The upper housing of our hobby servo mounts it and closes the gearbox. Output axis is X = Y = 0; Z is from the servo's underside, mm.

- Seam with the middle section: Z 15.4, nominally 11.74 x 23.11, centred Y −5.685. Its lips rise 0.6, 0.96 inside that outline.
- Host: mounting face Z 15.4, 2 mm screws 28 apart about Y −5.685, 36 long at most. Horn above Z 26.7.
- Bearing: 5 x 8 x 2, Z 23.6 to 25.6, 44 N sideways.
- Gear pin: 1 mm, Y −6, top Z 25.15, 30 N sideways. Its upper gear ends at Z 23.2, radius 1.9.
- Wheels: radius 5.03 at Y −6; 5.04 at Y 0.
- Output lug: radius 4.08 to 4.95, 40° wide, Z 23 to 24.2, centred on +Y at mid-travel. Stop it at ±95° against 33 N.
- Case screws from below, in two of these places: 1.2 mm, X ±4.67, Y 4.67 and −16.04, tips up to Z 20.6.

We need 500,000 a year.

Bearing seat, pin socket and stop must hold their places relative to each other, so they share one moulding. PBT-GF30 is stiff in thin walls: the wheels leave about 0.7 mm at the sides, where the inside is scalloped round them with 0.15 mm clearance.

A turret rises to Z 26.3 round the bearing, below the horn. The bearing enters from below into an 8.03 seat, where six crush ribs grip its ring by 0.045 a side, with 0.7 mm of roof above. A narrower box behind the turret, with a boss on it, covers the pin's blind 1.03 socket, which takes 1.75 mm of pin. The face round the socket is at Z 23.4, giving the gears 0.2 mm of end play.

The stop is a 130° rib. Lug and rib overlap by 0.87 x 0.95 mm, so 33 N makes 40 MPa.

Tabs are 1.5 thick and 32.2 overall, with 2.03 holes. The case screws form threads in 1.0 pilots.

CAD program (build123d, mm):

```python
"""Top case."""

from math import cos, pi, sin
from build123d import *

BODY_L = 23.11
BODY_W = 11.74
UPPER_SEAM = 15.4
ROOF_Z = 22.05
TURRET_Z = 26.3
LEAD_END = BODY_W / 2
MOTOR_END = LEAD_END - BODY_L
MID_Y = (LEAD_END + MOTOR_END) / 2
CORNER_R = 0.4
EDGE_R = 0.2
INSIDE_R = 0.25
DRAFT = 0.6
WALL = 0.9
LEAD_IN = 0.2
PLAY = 0.06  # a side, between parts that locate each other
SLIP = 0.03  # on the diameter, where a journal, shaft or bush is pushed in with a finger
END_PLAY = 0.2  # of each gear stack, 0.04 to 0.36 at the limits
SEAT_H = 2.8
RIB_R = 0.3
RIB_GRIP = 0.045  # a side
RIB_ENTRY = 0.8
TAB_SPAN = 32.2
TAB_W = 11.4
TAB_T = 1.5
TAB_HOLE = 2.03
TAB_HOLE_PITCH = 28
SLOPE_Y = -10.4
SLOPE_DROP = 0.55
TURRET_D = 11.8
TURRET_HOLE = 5.2
TURRET_BLEND = 0.25
BOX_W = 5.9
BOX_END = -8.6
BOX_Z = 25.5
BOX_R = 0.4
PIN_BOSS_D = 2.5
FIELD = (10, 5.2)  # the sunk field in the sloping roof
FIELD_R = 0.8
FIELD_DEPTH = 0.1
DIMPLE_Y = -12.4
DIMPLE_D = 2.2
DIMPLE_DEPTH = 0.15
DIMPLE_PIP = 0.8
ROOF_FALL = SLOPE_DROP / (SLOPE_Y - MOTOR_END)
DIMPLE_Z = ROOF_Z - ROOF_FALL * (SLOPE_Y - DIMPLE_Y) - FIELD_DEPTH - DIMPLE_DEPTH
WHEEL_GAP = 0.15  # between wheels or lug and the case
PIN_WEB_W = 2.2
BOX_POCKET = (1.05, 2.4)
WELL_Z = UPPER_SEAM - 0.35  # floor of the deck's well for the first wheel
DECK_T = 0.75  # under the well
CEILING_Z = WELL_Z - DECK_T
CHAMFER_H = 3.6
MOTOR_END_SEAT = 1.4
SCREW_INSET = 1.2
SCREW_PILOT = 1
POST_R = 1.3
SCREW_X = BODY_W / 2 - SCREW_INSET
SCREW_SEATS = [(side * SCREW_X, y, z) for y, z in ((LEAD_END - SCREW_INSET, CHAMFER_H), (MOTOR_END + SCREW_INSET, MOTOR_END_SEAT)) for side in (1, -1)]
MESHES = ((0.2, 9, 49), (0.25, 9, 39), (0.4, 7, 23), (0.4, 7, 23))
WHEEL_FACES = (0.7, 1.2, 1.4, 3.6)
SHIFT = (0.7, 0.7, 0.35, 0.35)  # in modules, plus on pinions and minus on wheels
PINION_ADDENDUM = (0.75, 0.75, 0.9, 0.9)  # in modules
WHEEL_ADDENDUM = (1.35, 1.35, 1, 1)  # in modules
TOOTH_CHAMFER = 0.2  # on the ends that slide into mesh
TIER_GAP = 0.3  # between one wheel and the next above
THRUST_PAD_H = 0.15
PIN_D = 1
PIN_L = 12
PIN_Z = 13.15
PIN_Y = -MESHES[3][0] * sum(MESHES[3][1:]) / 2
WHEEL_Z = [WELL_Z + THRUST_PAD_H + TIER_GAP * k + sum(WHEEL_FACES[:k]) for k in range(4)]
WHEEL_TOP = [z + face for z, face in zip(WHEEL_Z, WHEEL_FACES)]
WHEEL_R = [module * (teeth / 2 + WHEEL_ADDENDUM[k] - SHIFT[k]) for k, (module, _, teeth) in enumerate(MESHES)]
PINION_R = [module * (teeth / 2 + PINION_ADDENDUM[k] + SHIFT[k]) for k, (module, teeth, _) in enumerate(MESHES)]
PIN_FACE_Z = WHEEL_TOP[3] + TOOTH_CHAMFER + END_PLAY  # the top case's thrust face over gear 3
TRAVEL = 180
OVERTRAVEL = 5  # to the stops at each end
TIP_Z = 29.7
LUG_ANGLE = 40
STOP_ANGLE = 360 - TRAVEL - 2 * OVERTRAVEL - LUG_ANGLE
STOP_GAP = END_PLAY + 0.05  # over wheel and lug
STOP_Z = WHEEL_TOP[3] + STOP_GAP
LUG_TOP = STOP_Z + 0.95
BEARING_D = 8
BEARING_W = 2
BEARING_Z = 23.6
BEARING_RIMS = (5.9, 7.1)
BEARING_RIBS, BEARING_RIB_ENTRY = 6, 0.3
BASE = (Align.CENTER, Align.CENTER, Align.MIN)
HANG = (Align.CENTER, Align.CENTER, Align.MAX)


def level(z):
    return Plane.XY.offset(z)


def downward(z):
    """A sketch plane that faces down and keeps Y."""
    return Plane((0, 0, z), x_dir=(-1, 0, 0), z_dir=(0, 0, -1))


def drafted(plan, start, end, angle=DRAFT):
    """The plan extruded from the height start to the height end, narrowing on the way."""
    plane = level(start) if end > start else downward(start)
    with BuildPart() as prism:
        extrude(plane * plan, abs(end - start))
        draft(prism.faces().filter_by(lambda face: abs(face.normal_at().Z) < 0.01), plane, angle)
    return prism.part


def case_plan(inset=0):
    with BuildSketch() as plan:
        with Locations((0, MID_Y)):
            RectangleRounded(BODY_W - 2 * inset, BODY_L - 2 * inset, CORNER_R)
    return plan.sketch


def corner_patch(x, y, radius):
    """The corner of the case round the screw at x, y, reaching past both walls."""
    reach = SCREW_INSET
    with BuildSketch() as patch:
        with Locations((x + (reach if x > 0 else -reach), y + (reach if y > MID_Y else -reach))):
            RectangleRounded(2 * (reach + radius), 2 * (reach + radius), radius)
    return patch.sketch


def room_plan(play=0):
    """Inside of the walls, less the four screw posts, with every corner rounded."""
    with BuildSketch() as plan:
        add(case_plan(WALL + play))
        for x, y, _ in SCREW_SEATS:
            add(corner_patch(x, y, POST_R + play), mode=Mode.SUBTRACT)
        offset(amount=-CORNER_R)
        offset(amount=CORNER_R)
    return plan.sketch


def crush_rib(x, y, bottom=CEILING_Z - SEAT_H, top=CEILING_Z, entry=RIB_ENTRY):
    """A round rib along a seat, with a tapered entry at its lower end."""
    with BuildPart() as rib:
        with Locations((x, y, bottom)):
            Cone(RIB_R / 2, RIB_R, entry, align=BASE)
        with Locations((x, y, top)):
            Cylinder(RIB_R, top - bottom - entry, align=HANG)
    return rib.part


def sector(inner, outer, start, end):
    with BuildSketch() as plan:
        with BuildLine():
            small = CenterArc((0, 0), inner, start, end - start)
            large = CenterArc((0, 0), outer, start, end - start)
            Line(small @ 0, large @ 0)
            Line(small @ 1, large @ 1)
        make_face()
    return plan.sketch


def polar(radius, angle):
    return radius * cos(angle), radius * sin(angle)


def lead_in(x, y, z, diameter, opens, size=LEAD_IN):
    """The cone that chamfers a hole's mouth at height z; opens is 1 for a mouth that faces up, -1 for down."""
    return Solid.make_cone(diameter / 2 + size, diameter / 2, size, Plane((x, y, z), z_dir=(0, 0, -opens)))


def roof_edges(part):
    """The outline of the level and the sloping roof, without the crease between them."""
    roof = part.faces().filter_by(lambda face: face.normal_at().Z > 0.9)
    return [edge for edge in roof.edges() if abs(edge.center().Y - SLOPE_Y) > 0.01]


under_roof, seat_z = ROOF_Z - WALL, LUG_TOP + STOP_GAP
with BuildPart() as case:
    # Body with its sloping roof
    extrude(level(UPPER_SEAM) * case_plan(), ROOF_Z - UPPER_SEAM, taper=DRAFT)
    with BuildSketch(Plane.YZ) as slope:
        Polygon((SLOPE_Y, ROOF_Z), (SLOPE_Y, TURRET_Z), (MOTOR_END, TURRET_Z), (MOTOR_END, ROOF_Z - SLOPE_DROP), align=None)
    extrude(amount=BODY_W, both=True, mode=Mode.SUBTRACT)
    fillet(roof_edges(case.part), EDGE_R)

    # Turret, flush with the sides, and the blend round its foot; then gear box and pin boss
    with BuildPart() as turret:
        with BuildSketch(level(under_roof)):
            Circle(TURRET_D / 2)
        extrude(amount=TURRET_Z - under_roof, taper=DRAFT)
        fillet(turret.edges().group_by(Axis.Z)[-1], EDGE_R)
        extrude(level(UPPER_SEAM) * case_plan(), TIP_Z - UPPER_SEAM, taper=DRAFT, mode=Mode.INTERSECT)
    with BuildPart():
        with BuildSketch(Plane.XZ):
            with Locations((TURRET_D / 2 - 0.03 + TURRET_BLEND, ROOF_Z + TURRET_BLEND)):
                Rectangle(2 * TURRET_BLEND, 2 * TURRET_BLEND, align=Align.MAX)
                Circle(TURRET_BLEND, mode=Mode.SUBTRACT)
        revolve()
        add(drafted(case_plan(EDGE_R + 0.1), under_roof + WALL / 2, TURRET_Z), mode=Mode.INTERSECT)
    with BuildPart() as box:
        with BuildSketch(level(under_roof)):
            RectangleRounded(BOX_W, -BOX_END, BOX_R + 0.1, align=(Align.CENTER, Align.MAX))
        extrude(amount=BOX_Z - under_roof, taper=DRAFT)
        fillet(box.edges().group_by(Axis.Z)[-1], BOX_R)
    with BuildPart() as boss:
        with BuildSketch(level(BOX_Z - BOX_R)):
            SlotCenterPoint((0, PIN_Y + 1), (0, PIN_Y), PIN_BOSS_D)
        extrude(amount=TURRET_Z - BOX_Z + BOX_R)
        fillet(boss.edges().group_by(Axis.Z)[-1], BOX_R)

    # Sunk field in the sloping roof, with its dimple
    with BuildSketch(Plane((0, SLOPE_Y, ROOF_Z), x_dir=(1, 0, 0), z_dir=(0, -ROOF_FALL, 1)).offset(FIELD_DEPTH)):
        RectangleRounded(FIELD[0] + 2 * FIELD_DEPTH, FIELD[1] + 2 * FIELD_DEPTH, FIELD_R, align=(Align.CENTER, Align.MAX))
    extrude(amount=-2 * FIELD_DEPTH, taper=45, mode=Mode.SUBTRACT)
    with Locations((0, DIMPLE_Y, DIMPLE_Z)):
        Cone(DIMPLE_D / 2 - DIMPLE_DEPTH, DIMPLE_D / 2 + DIMPLE_DEPTH, 2 * DIMPLE_DEPTH, align=BASE, mode=Mode.SUBTRACT)
        Cone(DIMPLE_PIP / 2, DIMPLE_PIP / 3, DIMPLE_DEPTH * 0.75, align=BASE)

    # Mounting tabs
    with BuildPart() as tabs:
        with BuildSketch(level(UPPER_SEAM)):
            with Locations((0, MID_Y)):
                RectangleRounded(TAB_W, TAB_SPAN, CORNER_R)
        extrude(amount=TAB_T, taper=DRAFT)
        fillet(tabs.edges().group_by(Axis.Z)[-1], EDGE_R / 2)
        with Locations((0, MID_Y, UPPER_SEAM)):
            with GridLocations(0, TAB_HOLE_PITCH, 1, 2):
                Hole(TAB_HOLE / 2)

    # Room for the gears, scalloped beside the wheels
    with BuildPart(mode=Mode.SUBTRACT) as room:
        add(drafted(room_plan(), UPPER_SEAM, under_roof))
        extrude(Pos(0, 0, -WALL) * slope.sketch, BODY_W, both=True, mode=Mode.SUBTRACT)
        fillet(roof_edges(room.part), INSIDE_R)
        for y, radius, top in ((0, WHEEL_R[1], seat_z), (PIN_Y, WHEEL_R[0], under_roof)):
            with BuildSketch(level(UPPER_SEAM)):
                with Locations((0, y)):
                    Circle(radius + WHEEL_GAP)
            extrude(amount=top - UPPER_SEAM, taper=DRAFT)
        with Locations((0, PIN_Y, under_roof)):
            with GridLocations(PIN_WEB_W + BOX_POCKET[0], 0, 2, 1):
                with Locations((0, -0.5)):
                    Box(*BOX_POCKET, BOX_Z - WALL - under_roof - 0.3, align=BASE)

    # Stop rib, which carries the bearing's seat down to its full width, and the seat with its crush ribs
    rib = sector(BEARING_RIMS[1] / 2, WHEEL_R[1] + WHEEL_GAP, -90 - STOP_ANGLE / 2, -90 + STOP_ANGLE / 2)
    extrude(level(STOP_Z) * rib, seat_z - STOP_Z, dir=(0, 0, 1))
    with Locations((0, 0, BEARING_Z + BEARING_W)):
        Cylinder((BEARING_D + SLIP) / 2, BEARING_Z + BEARING_W - STOP_Z, align=HANG, mode=Mode.SUBTRACT)
        Cylinder(sum(BEARING_RIMS) / 4, 2 * PLAY, mode=Mode.SUBTRACT)
        Hole(TURRET_HOLE / 2)
    for k in range(BEARING_RIBS):
        x, y = polar(BEARING_D / 2 + RIB_R - RIB_GRIP, 2 * pi * k / BEARING_RIBS)
        add(crush_rib(x, y, seat_z, BEARING_Z + BEARING_W, BEARING_RIB_ENTRY))
    with BuildPart(mode=Mode.SUBTRACT):
        add([lead_in(0, 0, z, BEARING_D + SLIP, -1, LEAD_IN / 2) for z in (STOP_Z, seat_z)])
        extrude(level(seat_z) * rib, LEAD_IN, dir=(0, 0, 1), mode=Mode.SUBTRACT)

    # Room for the last pinion, pin socket and screw pilots
    with Locations((0, PIN_Y, PIN_FACE_Z)):
        Cylinder(PINION_R[3] + WHEEL_GAP, PIN_FACE_Z - under_roof, align=HANG, mode=Mode.SUBTRACT)
        Cylinder((PIN_D + SLIP) / 2, PIN_Z + PIN_L + TIER_GAP - PIN_FACE_Z, align=BASE, mode=Mode.SUBTRACT)
    add(lead_in(0, PIN_Y, PIN_FACE_Z, PIN_D + SLIP, -1), mode=Mode.SUBTRACT)
    for x, y, _ in SCREW_SEATS:
        with Locations((x, y, UPPER_SEAM)):
            Cylinder(SCREW_PILOT / 2, under_roof - (SLOPE_DROP if y < SLOPE_Y else 0) - UPPER_SEAM, align=BASE, mode=Mode.SUBTRACT)
        add(lead_in(x, y, UPPER_SEAM, SCREW_PILOT, -1), mode=Mode.SUBTRACT)

result = case.part
```
